A turn of about 30° by hand must lock a swivelling bracket on an inspection crawler, and this part turns the lever's swing into clamping force. Heights are from the inner face of the bracket's 7 mm plate, which has an M6 thread right through. The body's lug, which the part has to press on, lies 0.5 mm below that face. On the other side a hand lever, 6 mm thick with a plain 4.6 mm bore, occupies 7.5 to 13.5 mm. It must be fixed at whatever angle suits once the thread is tight, and stay removable. A hand puts 30 N on the lever, 42 mm from the bore. It's used outdoors and wet, and 200 are made a year.

The hand gives 30 N × 42 mm = 1.26 N m, which an M6 thread turns into about 1,050 N. The tip, 4.6 mm across, then carries 63 MPa, which stainless 303 takes without rusting into its thread. The tip is thinner than the thread's 5 mm core, so that if its edge spreads, it still backs out.

The M6 thread runs from 1 to 7.5 mm. Above it a 4.68 mm knurl bites into the lever's 4.6 mm bore at any angle, so no lever has to be matched to its screw. An M4 end stands 6.5 mm out of the seated lever for a thin nut, which draws the lever onto the knurl. Under it a neck of 3 mm, 1.3 mm long, lies inside the lever, so the nut can pull right down. The M4 end is this long so that the nut can start: when the lever first meets the knurl, at 11.9 mm, its top is at 17.9 mm, and the screw ends at 20 mm, which gives the nut 2.1 mm to start on. An end of 2.7 mm would hold the nut on a seated lever, but here it would stop 1.7 mm down the bore.

Everything is round, so the screw is turned and knurled from bar.

The part in CadQuery (millimetres):

```python
"""Lock screw."""

import cadquery as cq

CHEEK_T = 7
CHEEK_GAP = 0.5
LOCK_D = 6
LOCK_NECK = 4.6
KNURL = 4.68
STUB = (4, 6.5)  # long enough for the nut to start while the lever still stands on top of the knurl
STUB_NECK = (3, 1.3)
LEVER_T = 6
LEVER_GAP = 0.5


def turned(*profile):
    """A body of revolution about z from its (radius, z) outline."""
    return cq.Workplane("XZ").polyline(profile).close().revolve(360, (0, 0), (0, 1))


LEVER_SEAT = CHEEK_T + LEVER_GAP
LEVER_TOP = LEVER_SEAT + LEVER_T
LOCK_RELIEF = (-CHEEK_GAP, 1)


def lever_screw(relief, *foot):
    """An M6 screw with a knurl for its lever and an M4 end for the nut; z = 0 on the inner face of the bracket's plate."""
    r, neck, knurl, stub, waist = LOCK_D / 2, LOCK_NECK / 2, KNURL / 2, STUB[0] / 2, STUB_NECK[0] / 2
    crest, end = LEVER_TOP - STUB_NECK[1], LEVER_TOP + STUB[1]
    return turned(
        *foot, (neck, relief[0]), (neck, relief[1]), (r, relief[1]), (r, LEVER_SEAT),
        (knurl, LEVER_SEAT), (knurl, crest - knurl + stub), (stub, crest),
        (waist, crest), (waist, LEVER_TOP), (stub, LEVER_TOP),
        (stub, end - 0.4), (stub - 0.4, end), (0, end),
    )


result = lever_screw(LOCK_RELIEF, (0, LOCK_RELIEF[0]))
```
